A robot's knee is pulled by a forked aluminium link, and this pin joins the fork to the lever on the shin. All positions are along the pin from the lever's middle; plus is the outer side.

- Lever: 10 mm thick, with a lined bush of 10 mm bore over its full width. It swings 120° on the pin.
- Fork: two prongs, each from 5.3 to 9 mm out. The outer prong is bored 10 mm, the inner 9 mm. The pin must not turn in them.
- Load: 8.3 kN across the pin, when the drive's 100 N m peak meets the knee's stop with a 12 mm effective arm.
- Room: 11 mm to each side of the middle.
- It goes in from the outer side and must stay in even if its fit loosens.
- Two per robot, 20 a year.

With 8.3 kN on a 10 mm pin, bending governs. Half the load acts about 4.65 mm from the centre of its prong: 4,150 × 4.65 / 97 mm³ = 199 MPa. Shear in the thin end is 65 MPa. I turn the pin from 42CrMo4, harden it to 52 HRC and grind it, because the lined bush needs a hard, smooth journal.

Three diameters do three jobs. The journal is 9.97 mm and runs free in the bush. The outer seat is 10.03 mm and the inner 9.03 mm, so each presses 0.03 mm into its prong. Because the inner end is thinner, it passes the outer prong and the bush without scraping them, and both presses start only near the end of travel.

A 13 mm head, 1.5 mm high, stops on the outer prong. Beyond the inner prong an 8 mm end has a 7.6 mm groove for a circlip. Head and circlip hold the pin if a press fit lets go. It is 21 mm long overall.

CAD program (CadQuery, mm):

```python
"""Lever pin."""

import cadquery as cq

LEAD = 0.5  # chamfer on the rim of the head
LEVER_BUSH = (10, 12, 10)
RUNNING = 0.03  # taken off the journal that runs in the bush, and added to both press seats
LEVER_HEAD, LEVER_TAIL = (13, 1.5), 9  # the lever pin's head, and its thin end in the link's inner prong
CIRCLIP = dict(shaft=8, groove=7.6, width=0.9, edge=0.6)  # DIN 471 8 x 0.8
LINK_HALF = 9
LEVER_HALF, SIDE_PLAY = 5, 0.3


def lever_pin_seats():
    """What is ground: pressed into both prongs of the link, and running free in the bush between them."""
    tail, r, press = (LEVER_TAIL + RUNNING) / 2, (LEVER_BUSH[0] - RUNNING) / 2, (LEVER_BUSH[0] + RUNNING) / 2
    prong = LEVER_HALF + SIDE_PLAY
    return [
        (tail - 0.2, -LINK_HALF),
        (tail, 0.2 - LINK_HALF),
        (tail, -LEVER_HALF),
        (r, -LEVER_HALF),
        (r, prong),
        (press, prong),
        (press, LINK_HALF),
    ]


seats = lever_pin_seats()

head, height = LEVER_HEAD
shaft_r, groove_r = CIRCLIP["shaft"] / 2, CIRCLIP["groove"] / 2
groove = -LINK_HALF - CIRCLIP["width"]
end = groove - CIRCLIP["edge"]
top = LINK_HALF + height

pin = (
    cq.Workplane("XZ")
    .polyline([
        (0, end),
        (shaft_r, end),
        (shaft_r, groove),
        (groove_r, groove),
        (groove_r, -LINK_HALF),
        *seats,
        (head / 2, LINK_HALF),
        (head / 2, top - LEAD),
        (head / 2 - LEAD, top),
        (0, top),
    ])
    .close()
    .revolve(360, (0, 0, 0), (0, 1, 0))
)

result = pin
```
